A slatted aluminium apron closes the front of a lifting column. Its edges must run in guides that need no grease amid grinding dust, at 33 mm/s and 5 to 40 °C.

Position: x from the column's centre, y back from its front, heights from the floor.

- Each side's run, 165 to 2,965, is shared by two equal lengths.
- Apron: edge at x = 412, from y = 22.75 to 25.75.
- Steel bar to mount on: face at x = 433.5, starting at y = 3. It has M4 threads at y = 9.35, at heights 265, 865 and 1,465 for the lower length and 1,665, 2,265 and 2,865 for the upper.
- A moving steel pad passes at x = 400.2, and the sheet covers at its ends pass at x = 401; nothing may touch them.

80 lengths a year.

Aluminium on dry plastic runs without grease, so I choose HDPE. It is sawn from an extruded slide profile, which brings the groove with it.

The section is 30.5 × 33 mm. Its groove is 6 mm wide and 12 mm deep. The apron has 1.5 mm of play on each face, sits 9 mm deep and keeps 3 mm to the groove's floor. The inner face, at x = 403, clears the moving pad by 2.8 mm and its covers by 2 mm.

HDPE grows far more than steel: about 600 × 0.00016 × 20 = 1.9 mm between the middle and an outer screw from 20 to 40 °C. Only the middle hole is round. The outer two are slots with 3 mm of slide either way, and all three are countersunk so that no head stands out. The outer screws are run in just flush, with thread lock, and not tightened, as their heads would then grip the slots. Each length is 1,394 mm, which leaves a 6 mm gap between neighbours for their ends to grow into.

The part in FreeCAD (millimetres):

```python
"""Apron guide, as it stands on the +x side. x and y are the column's; z is measured from the middle of the length, which lies 865 or 2,265 above the floor."""

import FreeCAD as App
import Part
from FreeCAD import Vector

T8 = 7.94
CLEAR = {3: 3.4, 4: 4.5, 5: 5.5, 6: 6.6, 8: 9, 10: 11, 12: 13.5, 16: 17.5, 20: 22}
HALF = 470
INNER, SKIN = HALF - T8, 3
BAR_W = 28.575
BAR_T = 12.7
BAR_IN = INNER - BAR_W
PLATE_BACK = -6
PAD_T = 31.75
PAD_BACK = PLATE_BACK + PAD_T
APRON_HALF = 412
APRON_T = 3
GUIDE_IN, GUIDE_Z, GUIDE_GAP, GUIDE_SLOTS, GUIDE_SCREW_Y = 403, (865, 2265), 6, (-600, 600), SKIN + BAR_T / 2
GUIDE_L = GUIDE_Z[1] - GUIDE_Z[0] - GUIDE_GAP
GUIDE_SLOT_W, GUIDE_SLIDE, GUIDE_MOUTH = 4.8, 3, 9
GUIDE_SECTION = [(GUIDE_IN, SKIN), (BAR_IN, SKIN), (BAR_IN, 36), (GUIDE_IN, 36), (GUIDE_IN, PAD_BACK + 1.5), (APRON_HALF + 3, PAD_BACK + 1.5),
                 (APRON_HALF + 3, PAD_BACK - APRON_T - 1.5), (GUIDE_IN, PAD_BACK - APRON_T - 1.5)]


def countersink(point, d, mouth, depth, direction):
    hole = Part.makeCylinder(d / 2, depth, point, direction)
    sink = Part.makeCone(mouth / 2, d / 2, (mouth - d) / 2, point, direction)
    return hole.fuse(sink)


def slot(y, z):
    r = GUIDE_SLOT_W / 2
    low, high = z - GUIDE_SLIDE, z + GUIDE_SLIDE
    a, b = Vector(GUIDE_IN, y - r, low), Vector(GUIDE_IN, y + r, low)
    c, d = Vector(GUIDE_IN, y + r, high), Vector(GUIDE_IN, y - r, high)
    wire = Part.Wire([
        Part.Arc(a, Vector(GUIDE_IN, y, low - r), b).toShape(),
        Part.LineSegment(b, c).toShape(),
        Part.Arc(c, Vector(GUIDE_IN, y, high + r), d).toShape(),
        Part.LineSegment(d, a).toShape(),
    ])
    return Part.Face(wire).extrude(Vector(BAR_IN - GUIDE_IN, 0, 0))


def make_apron_guide():
    points = [Vector(x, y, -GUIDE_L / 2) for x, y in GUIDE_SECTION]
    part = Part.Face(Part.makePolygon(points + points[:1])).extrude(Vector(0, 0, GUIDE_L))
    for z in GUIDE_SLOTS:
        part = part.cut(slot(GUIDE_SCREW_Y, z))
    mouths = [e for e in part.Edges
              if e.BoundBox.XMax < GUIDE_IN + 0.01
              and e.BoundBox.YMin > GUIDE_SCREW_Y - GUIDE_MOUTH / 2
              and e.BoundBox.YMax < GUIDE_SCREW_Y + GUIDE_MOUTH / 2]
    part = part.makeChamfer((GUIDE_MOUTH - GUIDE_SLOT_W) / 2, mouths)
    return part.cut(countersink(Vector(GUIDE_IN, GUIDE_SCREW_Y, 0), CLEAR[4], GUIDE_MOUTH, BAR_IN - GUIDE_IN + 1, Vector(1, 0, 0)))


result = make_apron_guide()
Part.show(result)
```
